At the front end of a caulking gun's rod sits the disc that pushes the cartridge's piston, with up to 1,500 N. The cartridge's bore is 46 mm.

The rod is 8 mm and steps down to an M6 thread, 10.5 mm long; the step is the disc's seat and the datum. An M6 locknut, 10 mm across flats and 7 mm high, clamps the disc from the front with a socket. Neither nut nor thread may stand proud of the pushing face, or they would pierce the piston.

Drawn right back, the disc's hub rests on a flat ring 28 mm across with a 10 mm hexagon socket in it. The whole disc must then lie within 11.6 mm ahead of that ring, so that a new cartridge can be swung in. Wet sites; 100,000 a year.

The nut has to hide behind the pushing face, so the disc is a dish: its hub sits 8 mm behind its rim. In 2.5 mm sheet the rim's front face comes 10.5 mm ahead of the seat. The nut ends at 9.5 mm and the thread is flush. The same 10.5 mm fits the 11.6 mm allowed when the disc is drawn back.

At 43 mm across it has 1.5 mm to spare all round in the bore, yet it pushes the piston near its edge, on a ring from about 37 to 43 mm. The cone between hub and rim stiffens the sheet. The hub's 13 mm flat covers the rod's step and bridges the hexagon socket.

S355 sheet is blanked, dished in two strokes, trimmed and pierced to 6.2 mm. Bends of 2.5 mm inside radius keep it from cracking. It is tumbled, and zinc plated against the wet.

The part in FreeCAD (millimetres):

```python
"""Thrust disc."""

from math import atan2, tan
import FreeCAD as App
import Part
from FreeCAD import Vector

DISC_D, DISC_T, DISC_BORE, DISC_FLAT_D, DISC_MOUTH_D, DISC_DEPTH, DISC_BEND_R = 43, 2.5, 6.2, 17, 35, 8, 2.5


def disc_face(lift):
    """Corners (r, z) of the thrust disc's rear face (lift 0) or front face (lift DISC_T), from bore to rim."""
    shift = lift * tan(atan2(DISC_DEPTH, (DISC_MOUTH_D - DISC_FLAT_D) / 2) / 2)
    return [(DISC_BORE / 2, lift), (DISC_FLAT_D / 2 - shift, lift),
            (DISC_MOUTH_D / 2 - shift, DISC_DEPTH + lift), (DISC_D / 2, DISC_DEPTH + lift)]


def bend(body, corners, radius):
    """Round the circular edges that pass through the given (r, z) corners."""
    edges = [e for e in body.Edges
             if isinstance(e.Curve, Part.Circle)
             and any(abs(e.Curve.Radius - r) < 1e-4 for r, z in corners)]
    return body.makeFillet(radius, edges)


rear, front = disc_face(0), disc_face(DISC_T)

corners = [Vector(r, 0, z) for r, z in rear + front[::-1]]
profile = Part.Face(Part.makePolygon(corners + corners[:1]))
dish = profile.revolve(Vector(0, 0, 0), Vector(0, 0, 1), 360)
dish = bend(dish, [rear[1], front[2]], DISC_BEND_R + DISC_T)
dish = bend(dish, [rear[2], front[1]], DISC_BEND_R)

result = dish
Part.show(result)
```
